This plate forms one flank of the chassis box under a delivery robot of 75 kg laden. Sizes run from mid-length and from the box's underside.

- The 3 mm floor fits between the two flanks. It is flat for 205 mm each way, then rises at 50° from bends of 6 mm outside radius.
- Suspension posts stand on the outside at ±72.2, 52.8 up. Each has a 46 mm face, a 17.8 mm spigot 3.5 long, and an M10 bolt into a 30 mm cross bar inside.
- Two 24 mm damper shafts cross the box at ±135.5, 92.2 up, in line through both flanks. Each presses on its hole with up to 9.4 kN.
- The body rests 116 up, on M6 bolts at ±30 and ±232, 22 outside the flank's outer face. They go in from below.
- From 250 mm out to the sloping ends, a 5 mm corner plate is welded onto the flank's top edge, 100.5 up, and closes the box up to the body.
- Road splash and salt.
- 100 a year.

The sheet is 5 mm thick. A damper shaft then presses with 9.4 kN / (24 x 5 mm) = 78 MPa in its hole, well under the 190 or so at which 5052-H32 yields. That alloy also folds and welds well, so the flank is one laser-cut blank with a single bend.

The bend turns a flange outward, 32 mm beyond the flank and 500 long. The body sits on it, and the bolt heads can be reached from outside the box. The inside radius is 7.5 mm, one and a half times the sheet.

The web's ends slope at 50° and its lower corners are rounded to 6 mm, to follow the floor for welding. An 18 mm hole locates each post's spigot.

The shaft holes aren't cut in the flat. Their upper edge lies 104.2 up, just inside the bend, which starts at 103.5, so folding would distort them. They are reamed after welding, through both flanks in one line.

CAD program (build123d, mm):

```python
"""Hull side, drawn where it sits in the robot: x = 0 is mid-length, y = 0 the box's middle and z = 0 the ground, so the box's underside is at z = 172."""

import math
from build123d import *

WHEELBASE = 480
TYRE_R = 157
ARM_LEN, ARM_DROP = 181, 22  # swing arm, and its angle below level
HULL_Z = 172
BELLY_Z = 288
SHEET, BEND_R = 3, 3  # sheet of hull floor, deck and frame plates
HULL_HALF, SIDE_T, SIDE_BEND_R, FLANGE_Y, FLANGE_X = 130, 5, 7.5, 162, 250
FLOOR_END = 205
NOSE_ANGLE = 50
FRAME_Y, LEG_X, MID_BOLT_X = 152, 232, 30  # the eight body bolts
PILOT_D = 18
DAMPER_AT, DAMPER_LEN, DAMPER_LEAN = 130, 105, 33
DAMPER_SHAFT_D = 24
CLEAR = {2.5: 2.7, 3: 3.4, 4: 4.5, 5: 5.5, 6: 6.6, 8: 9, 10: 11}
SIDES = (-1, 1)


def sin(a):
    return math.sin(math.radians(a))


def cos(a):
    return math.cos(math.radians(a))


def tan(a):
    return math.tan(math.radians(a))


def polar(r, a):
    return Vector(r * cos(a), r * sin(a))


def flank(y):
    """The plane at y whose sketch reads (x, z); it extrudes toward -y."""
    return Plane.XZ.offset(-y)


def bore(d, z0, z1, points=((0, 0),)):
    with Locations(*[(x, y, (z0 + z1) / 2) for x, y in points]):
        Cylinder(d / 2, abs(z1 - z0), mode=Mode.SUBTRACT)


def shifted(rows, by):
    """A line of rows (u, v) or (u, v, corner radius), moved to its left."""
    points = [Vector(row[:2]) for row in rows]
    ways = [(b - a).normalized() for a, b in zip(points, points[1:])]
    moved = []
    for row, point, before, after in zip(rows, points, ways[:1] + ways, ways + ways[-1:]):
        p = point + Vector(0, 0, 1).cross(before + after) * (by / (1 + before.dot(after)))
        moved.append((p.X, p.Y, *[r - math.copysign(1, before.cross(after).Z) * by for r in row[2:]]))
    return moved


def rounded_line(rows, plane=Plane.XY):
    with BuildLine() as line:
        if len(rows) > 2:
            FilletPolyline(*[row[:2] for row in rows], radius=[row[2] for row in rows[1:-1]])
        else:
            Line(*rows)
    return plane * line.wire()


def strip(rows, thickness, plane):
    """The section of bent sheet that lies to the left of rows."""
    other = shifted(rows, thickness)
    ends = [Edge.make_line(rows[k][:2], other[k][:2]) for k in (0, -1)]
    return plane * Face(Wire([*rounded_line(rows).edges(), *rounded_line(other).edges(), *ends]))


BODY_BOLTS = [(i * x, j * FRAME_Y) for x in (LEG_X, MID_BOLT_X) for i in SIDES for j in SIDES]
AXLE = Vector(WHEELBASE / 2, TYRE_R)  # points of a rear corner in (x, z)
PIVOT = AXLE - polar(ARM_LEN, -ARM_DROP)
DAMPER_FOOT = PIVOT + polar(DAMPER_AT, -ARM_DROP)
DAMPER_TOP = DAMPER_FOOT + polar(DAMPER_LEN, 90 + DAMPER_LEAN)


def nose_x(z):
    return FLOOR_END + (z - HULL_Z) / tan(NOSE_ANGLE)


SIDE_KNEE = BELLY_Z - SIDE_T - SIDE_BEND_R - 3


def bent_hull_side():
    """The one on the +y side; its flange carries the body."""
    knee, tip = SIDE_KNEE, nose_x(SIDE_KNEE)
    with BuildPart() as side:
        with BuildSketch(flank(HULL_HALF)) as web:
            Polygon((-FLOOR_END, HULL_Z), (FLOOR_END, HULL_Z), (tip, knee), (-tip, knee), align=None)
            fillet(web.vertices().group_by(Axis.Y)[0], BEND_R + SHEET)
            with Locations(*[(end * PIVOT.X, PIVOT.Y) for end in SIDES]):
                Circle(PILOT_D / 2, mode=Mode.SUBTRACT)
        extrude(amount=SIDE_T)
        extrude(strip([(HULL_HALF, knee), (HULL_HALF, BELLY_Z - SIDE_T, SIDE_BEND_R), (FLANGE_Y, BELLY_Z - SIDE_T)], SIDE_T, Plane.YZ), FLANGE_X, both=True)
    return side.part


with BuildPart() as side:
    add(bent_hull_side())
    with BuildSketch(flank(HULL_HALF + 1)):  # reamed in line through the welded hull
        with Locations(*[(end * DAMPER_TOP.X, DAMPER_TOP.Y) for end in SIDES]):
            Circle(DAMPER_SHAFT_D / 2)
    extrude(amount=SIDE_T + 1, mode=Mode.SUBTRACT)
    bore(CLEAR[6], BELLY_Z - SIDE_T, BELLY_Z, [p for p in BODY_BOLTS if p[1] > 0])

result = side.part
```
